The upper member of a telescopic prop slides in the lower one and rests on a cross pin, which sets the rough height.

Datum: the tube's foot, z = 0. Closed, the foot stands on the base.
- Head plate fixed for good on the top end, z = 1,508 mm.
- Scaffold couplers for 48.3 mm tube clamp on the outside.
- Guide bore 50.8 mm, its mouth 1,365 mm above the base. At least 300 mm of tube must stay below the mouth.
- Pin: 14.3 mm, level. A screw sets its axis anywhere from 1,212 to 1,348 mm above the base.
- Every extension from zero to at least 700 mm must be possible.
- A hairpin of 4 mm wire sits in the foot, its tips pointing out at right angles to the pin. It hangs 111 mm below the tips and must stay inside.
- Load 20 kN, margin 1.5 on yield; 12 kN fully extended.
- 50,000 a year, outdoors.

The couplers fix the outside, so the wall is the first choice. The pin bears on the upper edges of two holes: with 4 mm of S355 that is 20,000 / (2 x 4 x 14.3) = 175 MPa. A 2.9 mm wall gives 241 MPa and falls just short of the margin.

The tube is stock welded tube, sawn square and drilled through both walls in a jig. The pin holes are 16 mm, loose enough to find by hand with paint in them. The screw moves the pin 136 mm, so a 120 mm spacing leaves no gap between settings.

There are nine pairs, the first 165 mm below the top. The lowest, 383 mm above the foot, gives 964 mm of extension with 401 mm still in the guide. One more pair would leave 281 mm, which is too little.

The hairpin's tips get two 4.5 mm holes, 120 mm up, which keeps its bow 9 mm inside the foot.

The model, in CadQuery:

```python
"""Inner tube."""

import cadquery as cq

IN = 25.4

CLOSED_LENGTH = 1524
PLATE_T = 5 / 16 * IN
INNER_D = 48.3
INNER_L = CLOSED_LENGTH - 2 * PLATE_T
INNER_WALL = 4
HOLE_D = 16
HOLE_PITCH = 120
FIRST_HOLE = 165  # below the head plate
HOLE_COUNT = 9
SPRING_HOLE_D = 4.5
SPRING_HOLE_Z = 120  # above the foot
HOLE_HEIGHTS = [INNER_L - FIRST_HOLE - k * HOLE_PITCH for k in range(HOLE_COUNT)]

tube = (
    cq.Workplane("XY")
    .circle(INNER_D / 2)
    .circle(INNER_D / 2 - INNER_WALL)
    .extrude(INNER_L)
)
holes = (
    cq.Workplane("XZ")
    .pushPoints([(0, z) for z in HOLE_HEIGHTS])
    .circle(HOLE_D / 2)
    .extrude(INNER_D, both=True)
)
spring_hole = (
    cq.Workplane("YZ")
    .center(0, SPRING_HOLE_Z)
    .circle(SPRING_HOLE_D / 2)
    .extrude(INNER_D, both=True)
)

result = tube.cut(holes).cut(spring_hole)
```
